Design the bottom end of a counterweight tube. It carries the tube, closes it, and stops the weight if its rope ever lets go.

The tube is acrylic, 40 mm outside and 36 mm inside, and stands upright; its axis and lower end are the datum. The post's face is 20 mm from the axis, with a 10 mm slot for M8 nuts whose middle runs 7 mm to one side of the axis. A foam buffer, 30 mm in diameter and 60 mm high, will stand on your part inside the tube.

The worst fall is a 3.8 kg weight from 1,035 mm above the buffer, about 39 J. It may happen once in the machine's life, and afterwards the foot must still be in place. People walk past, so it shouldn't stand out beyond the tube. Four a year.

The fall decides the fixing. If the buffer gives 40 mm, 39 J means about 1 kN on average, and more at the end. Two M8 screws clamp the foot to the post, one above the other, so that it can't turn either.

The foot is a piece of 40 mm square 6061 bar, sawn 36 mm long, drilled and anodised. The bar's own width matches the tube: one side lies on the post, the other ends level with the tube, so only two low screw heads stand out, and the top carries the tube's whole rim and the buffer. Nothing is left to mill.

The two 9 mm holes run right through toward the post, 7 mm off the axis to meet the slot. They lie 9 and 27 mm below the top, which spaces them 18 mm apart and leaves 9 mm to each end. Since the block is solid, the blow goes straight into the face clamped to the post, without bending a thin floor.

The model, in build123d:

```python
"""Tube foot. Shuts the tube, at the origin, and catches a weight whose rope has let go."""

from build123d import *

UP = (0, 0, 1)
RIGHT = (1, 0, 0)
BACK = (0, 1, 0)
CLEARANCE = {4: 4.5, 5: 5.5, 6: 6.6, 8: 9, 10: 11, 12: 13.5}
LEAF_Y = 13
TUBE_D = 40
TUBE_FOOT_H = 36
TUBE_FOOT_SCREWS = (-9, -27)
CUT = Mode.SUBTRACT


def facing(point, way=UP, x=None):
    """A place at point whose Z runs along way."""
    return Plane(origin=point, z_dir=way, x_dir=x or (BACK if abs(Vector(way).X) > 0.9 else RIGHT)).location


def across(width):
    return (-width / 2, width / 2)


def slab(x, y, z, mode=Mode.ADD):
    """A block between the limits x, y and z."""
    with Locations(tuple(sum(v) / 2 for v in (x, y, z))):
        Box(*(abs(v[1] - v[0]) for v in (x, y, z)), mode=mode)


def drilled(points, way, d, depth):
    """Holes at points on a face that looks along way."""
    with Locations(*[facing(p, way) for p in points]):
        Cylinder(d / 2, depth, align=(Align.CENTER, Align.CENTER, Align.MAX), mode=CUT)


with BuildPart() as part:
    slab(across(TUBE_D), across(TUBE_D), (-TUBE_FOOT_H, 0))
    drilled([(TUBE_D / 2, 20 - LEAF_Y, z) for z in TUBE_FOOT_SCREWS], RIGHT, CLEARANCE[8], TUBE_D)

result = part.part
```
